The top tube of a lifting column carries a robot arm and slides over a 127 mm square tube. Datum: its axis and bottom end; x points right, y to the rear.

- Length 587 mm. Above sits a 144 mm square plate with four M6 screws at ±66.5 mm and two 4 mm dowels at (68.25, −56) and (−68.25, 56). Below, a wiper frame uses the same screw places.
- Four guide pads, 100 × 24 × 3.5 mm with backing, sit inside at z = 13, each on two 6 mm pegs 24 mm apart. Rear and left pads must adjust by 0.7 mm.
- At full height, a key must reach the inner tube's adjusters at z = 178, 74 mm apart, rear and left.
- Right face: two M5 at y = 55, z = 324 and 364; pairs of M4, 32 mm apart in height, centred at (y, z) = (−20, 384), (−58, 384) and (−58, 249).
- Tilting moment 700 Nm, on pads 165 mm apart.
- 1000 a year.

The pads press with 700 / 0.165 = 4.2 kN, or 1.8 MPa over a pad's 100 × 24 mm. The wall between the corners is what would give, so the section puts its metal in the corners.

It is an extrusion in 6063-T6, 144 mm square, with 7.5 mm corner lands and a 104 mm wide track for the pads on each face. The track walls are 5 mm at front and right, and 4.3 mm at rear and left, where the pads have their 0.7 mm of adjustment. M8 threads for set screws stand 88 mm apart there, close to the corners.

The lands also hold the four screw ports, extruded at 5 mm and tapped M6 at both ends, and the M5 threads, which get 7.5 mm of wall. Two 6 mm holes on the rear and two on the left face let the key through at full height. Two fine grooves run down each face.

The model, in CadQuery:

```python
"""Outer tube."""

import cadquery as cq


BASE_HEIGHT = 1270  # floor to the arm's mounting face
TIGHT = 0.02
UPPER_STAGE = dict(stroke=348, out=80)
OUTER, COLUMN_WALL, CORNER = 144, 5, 5
LAND, LAND_WALL, PORT_EDGE, GROOVE_AT = 20, 7.5, 5.5, 44
TUBE_DOWEL = dict(d=4, length=16, inset=16)  # two at the tube's end, half in the tube
DISC = dict(thick=20)
TOP_PLATE = 12
DRIVE_PLATE = 20
PORT_THREAD = 22
PAD = dict(peg=6, pegs=24, inset=13)
GIB = dict(m=8, room=0.7)  # set screws take all play out of the rear and left pads, and take up wear
UPPER_GUIDE = dict(upper=74, lower=2 * GROOVE_AT)  # the wider walls take their load close to the corners
OUTER_TOP = BASE_HEIGHT - DISC["thick"] - TOP_PLATE
OUTER_BOTTOM = BASE_HEIGHT - 619
BELT_ROOM = 28
MIDDLE_TOP = OUTER_TOP - UPPER_STAGE["out"] - BELT_ROOM - DRIVE_PLATE
SADDLE = dict(holes=32)
SADDLES = ((-20, 1035), (-58, 1035), (-58, 900))  # y and z on the top tube's right face
BRACKET = dict(y=36, hole=19, screws=(975, 1015))

side = OUTER
length = OUTER_TOP - OUTER_BOTTOM
inside = side - 2 * COLUMN_WALL
hole_depth = LAND_WALL + 0.5


def rounded_bar(width, depth, radius, x=0, y=0):
    return cq.Workplane("XY").center(x, y).rect(width, depth).extrude(length).edges("|Z").fillet(radius)


def wall_holes(plane, origin, spots, d):
    """Holes from a face of the tube inward, through its wall."""
    return cq.Workplane(plane, origin=origin).pushPoints(spots).circle(d / 2).extrude(-hole_depth)


def pair(spacing, z):
    return [(-spacing / 2, z), (spacing / 2, z)]


# thick corners for the screw ports, tracks for the pads between them
track, track_width = inside + GIB["room"], side - 2 * LAND
part = (
    rounded_bar(side, side, CORNER)
    .cut(rounded_bar(side - 2 * LAND_WALL, side - 2 * LAND_WALL, CORNER + 1))
    .cut(rounded_bar(track_width, track, 1, y=GIB["room"] / 2))
    .cut(rounded_bar(track, track_width, 1, x=-GIB["room"] / 2))
)

half = side / 2
grooves = [(x, y) for x in (-half, half) for y in (-GROOVE_AT, GROOVE_AT)]
grooves += [(y, x) for x, y in grooves]
part = part.cut(cq.Workplane("XY").pushPoints(grooves).circle(1.2).extrude(length))

port = side - 2 * PORT_EDGE
part = part.cut(cq.Workplane("XY").rarray(port, port, 2, 2).circle(2.5).extrude(length))
for z in (0, length - PORT_THREAD):
    part = part.cut(
        cq.Workplane("XY", origin=(0, 0, z)).rarray(port, port, 2, 2).circle(3).extrude(PORT_THREAD)
    )

x, y = (side - LAND_WALL) / 2, side / 2 - TUBE_DOWEL["inset"]
part = part.cut(
    cq.Workplane("XY", origin=(0, 0, length))
    .pushPoints([(x, -y), (-x, y)])
    .circle((TUBE_DOWEL["d"] - TIGHT) / 2)
    .extrude(-(TUBE_DOWEL["length"] + 2) / 2)
)

# On the front, right, rear and left face. The last two have the set screws.
overlap = MIDDLE_TOP - OUTER_BOTTOM - UPPER_STAGE["stroke"] + UPPER_STAGE["out"]
front = (0, -half, 0)
for k in range(4):
    holes = [(pair(PAD["pegs"], PAD["inset"]), PAD["peg"])]
    if k >= 2:
        holes.append((pair(UPPER_GUIDE["lower"], PAD["inset"]), GIB["m"]))
        # at full height a key reaches the next tube's set screws here
        holes.append((pair(UPPER_GUIDE["upper"], overlap - PAD["inset"]), PAD["peg"]))
    for spots, d in holes:
        part = part.cut(wall_holes("XZ", front, spots, d).rotate((0, 0, 0), (0, 0, 1), 90 * k))

saddle_holes = [
    (y, z + dz - OUTER_BOTTOM) for y, z in SADDLES for dz in (-SADDLE["holes"] / 2, SADDLE["holes"] / 2)
]
bracket_holes = [(BRACKET["y"] + BRACKET["hole"], z - OUTER_BOTTOM) for z in BRACKET["screws"]]
for spots, m in ((saddle_holes, 4), (bracket_holes, 5)):
    part = part.cut(wall_holes("YZ", (half, 0, 0), spots, m))

result = part
```
